In a soldering oven, nitrogen jets from a thin horizontal tube cool the work plate. The tube is held at one end only; this part closes the free end and props it up.

- Tube: stainless 304, 6.35 mm outside, 4.55 mm bore, with nitrogen at up to 6 bar.
- The tube's axis lies 9 mm above a flat stainless heat shield, on which the part stands.
- A live heating element hangs over it, its underside 9 mm above the axis. At least 3 mm must stay free.
- Tube and shield grow at different rates, by up to 5 mm over the tube's length. The free end must follow without bending the tube.
- The shield turns up 15 mm beyond the tube's end.
- The shield reaches 860 °C, in vacuum, nitrogen or forming gas.
- 60 a year.

The free end needs a plug and a support that can slide. A short upright piece of round bar is both: the tube enters its side, and its flat end stands on the shield.

The bar is 12 mm in diameter. A 6.4 mm blind hole, 6 mm deep to the bar's axis, takes the tube and leaves 4 mm of steel behind the drill's point. The tube is welded in, which closes it. Gas pushes the plug outward with only 0.6 N/mm² x 32 mm² = 19 N.

From the hole's axis the foot reaches 9 mm down to the shield and 5 mm up. That leaves 4 mm to the live element. It is not fixed to the shield, so it slides as the metal grows. Even after 5 mm it stays 4 mm short of the shield's upturned edge.

304 matches the tube for welding and stands the heat without a coating. Sawing and one drilled hole are all the machining it needs.

CAD program (OpenSCAD, mm):

```openscad
// Cooling foot. Shuts a cooling tube's far end and slides on the shield as the tube grows.

$fn = 96;

DRILL_POINT = 0.3;
COOLING_Z = -93;
FOOT_D = 12;
FOOT_OVER = 5;
FOOT_SOCKET = 6.4;
SHIELD_Z = -103;
SHIELD_T = 1;
eps = 0.01;

// Blind hole that ends in the drill's point.
module drilled(d, depth) {
    rotate_extrude()
        polygon([
            [0, -eps],
            [d / 2, -eps],
            [d / 2, depth],
            [0, depth + DRILL_POINT * d]
        ]);
}

module disc(d, z0, z1) {
    translate([0, 0, z0])
        cylinder(d = d, h = z1 - z0);
}

FOOT_UNDER = COOLING_Z - SHIELD_Z - SHIELD_T;

module foot() {
    difference() {
        disc(FOOT_D, -FOOT_UNDER, FOOT_OVER);
        translate([0, FOOT_D / 2, 0])
            rotate([90, 0, 0])
                drilled(FOOT_SOCKET, FOOT_D / 2);
    }
}

foot();
```
